- Turns the stroke of an air piston into the radial motion of three gripper jaws, pushing and pulling them.
- Datum: the axis, and height H from the shank's piston end, fully forward.
- Piston: 14 mm pilot, 3 deep, with an M6 bolt reaching 10.5 into the shank.
- Guide: a 14 mm hole from H 3 to 14.3, with an O-ring 14 × 2 in it.
- Chamber: 26 mm across, from H 14.3 to a cover at H 36.5; jaw slots lead outward at 120°.
- Jaws: 45° T-grooves, 7 wide and 3 deep, throat 3.5, lips 2.5 thick. The floor's plane passes through R20 at H 36.2 and runs outward going down.
- Motion: 14.1 back and forth, 60 cycles a minute, greased.
- Load: 1178 N pushing, 1086 N pulling, shared by three jaws, which tilt slightly in their guides.
- Air is unoiled and may be damp. 2,000 a year.

A thin shank with three arms wastes most of a bar, and 2,000 a year pays for a forging die. So the cam is drop-forged in C45, milled and turned, hardened to 45 HRC, then ground on shank and hooks.

The head is 7 thick. With 14.1 of travel it clears the cover by 0.45 mm and the chamber's floor by 0.65. Each arm is 6.6 wide and ends in a hook 2.93 thick, for 0.07 mm of play in the groove. The pull of 512 N per hook bears on two lands of 1.55 × 5.5, about 30 MPa. Ahead of the lands the underside is relieved by 0.05 mm, so a tilted jaw can't load the thin tip.

The shank is ground to 13.91 and gets 15 µm of hard chrome against rust under the seal, which leaves 0.06 mm of play. A long chamfer leads it through the O-ring, and an undercut under the head gives the grinding wheel room.

The part in FreeCAD (millimetres):

```python
"""Cam."""

import FreeCAD as App
import Part
from FreeCAD import Vector
from math import asin, cos, pi, radians, sin, tan

WEDGE = 45                       # degrees from the axis
HOOK_PLAY = 0.07                 # of a hook in its groove; all four faces are ground
BOLT_ANGLES = (0, 120, 240)
FIT = 0.06                       # play of faces that guide
ROOM = 0.2                       # gap at faces that only pass each other
LEAD = 0.5                       # lead-in chamfers
EDGE = 0.3
DRILL_POINT = 140
TAP_DRILL = {3: 2.5, 5: 4.2, 6: 5}
PITCH = {3: 0.5, 5: 0.8, 6: 1}
TAP_LEAD, CHIP_ROOM = 2, 1.5     # in pitches: a form E tap's tip runs past the full thread, and the drill past that tip
BODY_H = 74.5
WALL_Z = 40
ROD_D = 14
GUIDE_Z = 51.3
PLATE_T = 1
PLATE_GAP = 0.3
PLATE_Z = BODY_H - PLATE_T
JAW_END = 60                     # radius of the outer end, open
JAW_L = 42.5
JAW_R, JAW_Z = JAW_END - JAW_L, GUIDE_Z + ROOM
JAW_LOW = PLATE_Z - PLATE_GAP - JAW_Z
GROOVE_X = 2.5                   # where the plane of the groove's floor meets the jaw's low face
HOOK_END = 7
GROOVE_W = 7
GROOVE_H = 3
THROAT_W = 3.5
HOOK_T, HOOK_RELIEF = GROOVE_H - HOOK_PLAY, 3.2
HOOK_LAND, TIP_RELIEF = 1.5, 0.05      # along the slope: where the hook's undersides start to bear; their relief ahead of it
ARM_W, WEB_W = GROOVE_W - 2 * ROOM, THROAT_W - 2 * ROOM
PILOT_DEPTH = 3
BOLT_M = 6
CAM_Z = WALL_Z - PILOT_DEPTH
CAM_T, CAM_GAP = 7, 0.45         # its head, and the gap to the plate when open
CAM_H = PLATE_Z - CAM_GAP - CAM_Z
CHROME = 0.015                   # its hard chrome; the shank is drawn as ground, with room for that coat
SHANK_D, SHANK_L = ROD_D - FIT - 2 * CHROME, CAM_H - CAM_T
RELIEF_D, RELIEF_W, RELIEF_RAMP, RELIEF_R = 13.4, 2.5, 1, 0.8     # DIN 509 E undercut for the grinding wheel
CAM_R, CAM_HUB, CAM_BLEND = 23.5, 18, 4.5
CAM_THREAD = 12
AXIS = Vector(0, 0, 1)


def point_length(d):
    """Length of a drill's point."""
    return d / 2 / tan(radians(DRILL_POINT / 2))


def half_section(points):
    """A closed outline of (radius, z) points, to revolve about z."""
    return Part.Face(Part.makePolygon([Vector(r, 0, z) for r, z in points + points[:1]]))


def tap_depth(m, thread):
    """How deep the tap's tip goes for this length of full thread."""
    return thread + TAP_LEAD * PITCH[m]


def drill_depth(m, thread):
    """How deep the tap drill's full diameter goes for this length of full thread."""
    return tap_depth(m, thread) + CHIP_ROOM * PITCH[m]


def tapped_hole(m, thread, mouth=EDGE, flat=False):
    """The room of a blind tapped hole that runs from z = 0 down, with its chamfer and the drill's point or a flat floor."""
    r, core, tapped, drilled = m / 2, TAP_DRILL[m] / 2, tap_depth(m, thread), drill_depth(m, thread)
    section = half_section([(0, 0), (r + mouth, 0), (r, -mouth), (r, -tapped), (core, -tapped), (core, -drilled),
                            (0, -drilled - (0 if flat else point_length(2 * core)))])
    return section.revolve(Vector(0, 0, 0), AXIS, 360)


def wedge_plane(x, z):
    """The floor of a jaw's groove through (x, 0, z): its x runs along the slope, its z points at the cam."""
    s, c = sin(radians(WEDGE)), cos(radians(WEDGE))
    return App.Placement(Vector(x, 0, z), App.Rotation(Vector(s, 0, -c), Vector(0, -1, 0), Vector(-c, 0, -s)))


CAM_WEDGE = wedge_plane(JAW_R + GROOVE_X, JAW_Z + JAW_LOW - CAM_Z)


def cam_star(grow=0):
    """The outline of the cam's head, with `grow` of stock all round."""
    end, side, hub, blend = CAM_R + grow, ARM_W / 2 + grow, CAM_HUB / 2 + grow, CAM_BLEND - grow
    a = asin((side + blend) / (hub + blend))       # direction of a blend's centre, seen from the axis
    x = (hub + blend) * cos(a)
    mid = a / 2 - 3 * pi / 4                       # direction of a blend's middle, seen from its centre
    mid_x, mid_y = x + blend * cos(mid), side + blend + blend * sin(mid)
    hub_x, hub_y = hub * cos(a), hub * sin(a)
    b = 2 * pi / 3 - a
    arm = [
        Part.Arc(Vector(hub_x, -hub_y, 0), Vector(mid_x, -mid_y, 0), Vector(x, -side, 0)).toShape(),
        Part.LineSegment(Vector(x, -side, 0), Vector(end, -side, 0)).toShape(),
        Part.LineSegment(Vector(end, -side, 0), Vector(end, side, 0)).toShape(),
        Part.LineSegment(Vector(end, side, 0), Vector(x, side, 0)).toShape(),
        Part.Arc(Vector(x, side, 0), Vector(mid_x, mid_y, 0), Vector(hub_x, hub_y, 0)).toShape(),
        Part.Arc(Vector(hub_x, hub_y, 0), Vector(hub * cos(pi / 3), hub * sin(pi / 3), 0),
                 Vector(hub * cos(b), hub * sin(b), 0)).toShape(),
    ]
    edges = [e.rotated(Vector(0, 0, 0), AXIS, angle) for angle in (0, 120, 240) for e in arm]
    return Part.Face(Part.Wire(edges))


def hook_end(run_out=1):
    """The end of a hook, square to the slope and chamfered at both sides: x along the slope, y across."""
    x, y = HOOK_END - LEAD - run_out, ARM_W / 2 + run_out
    return [(x, y), (HOOK_END, ARM_W / 2 - LEAD), (HOOK_END, LEAD - ARM_W / 2), (x, -y)]


shank, relief = SHANK_D / 2, RELIEF_D / 2
bolt_hole = tapped_hole(BOLT_M, CAM_THREAD)

# what is cut from each arm, in the frame of its slope
# the face that pushes the jaw open; it bears on the groove's floor
cutters = [Part.makeBox(CAM_R, 2 * ARM_W, CAM_T, Vector(-CAM_R / 2, -ARM_W, -CAM_T))]
for side in (-1, 1):
    y = side * (WEB_W + ARM_W) / 2 - ARM_W / 2
    # a groove each side for the jaw's lips leaves the hook, which pulls the jaw shut
    cutters.append(Part.makeBox(CAM_R, ARM_W, HOOK_RELIEF, Vector(-CAM_R / 2, y, HOOK_T)))
    # end relief: a jaw that tilts in its guide bears on the hook's full section, and never on its thin front tip
    cutters.append(Part.makeBox(CAM_T, ARM_W, HOOK_RELIEF, Vector(HOOK_LAND - CAM_T, y, HOOK_T - TIP_RELIEF)))
# the hook's end leads into the jaw's groove
outline = hook_end() + [(HOOK_END + CAM_T, -ARM_W), (HOOK_END + CAM_T, ARM_W)]
outline = Part.makePolygon([Vector(px, py, 0) for px, py in outline + outline[:1]])
cutters.append(Part.Face(outline).extrude(Vector(0, 0, HOOK_T + LEAD)))

cam = cam_star().translated(Vector(0, 0, SHANK_L)).extrude(Vector(0, 0, CAM_T))
for angle in BOLT_ANGLES:
    slope = App.Placement(Vector(0, 0, 0), App.Rotation(AXIS, angle)) * CAM_WEDGE
    for cutter in cutters:
        cam = cam.cut(cutter.transformed(slope.toMatrix()))

# the shank; its long chamfer leads into the rod seal
section = half_section([(0, 0), (shank - LEAD, 0), (shank, 3 * LEAD), (shank, SHANK_L - RELIEF_W),
                        (relief, SHANK_L - RELIEF_W + RELIEF_RAMP), (relief, SHANK_L), (0, SHANK_L)])
cam = cam.fuse(section.revolve(Vector(0, 0, 0), AXIS, 360)).removeSplitter()
corner = [e for e in cam.Edges if isinstance(e.Curve, Part.Circle) and abs(e.Curve.Radius - relief) < 0.01
          and abs(e.CenterOfMass.z - SHANK_L) < 0.01]
cam = cam.makeFillet(RELIEF_R, corner)
cam = cam.cut(bolt_hole.rotated(Vector(0, 0, 0), Vector(1, 0, 0), 180))

result = cam
Part.show(result)
```
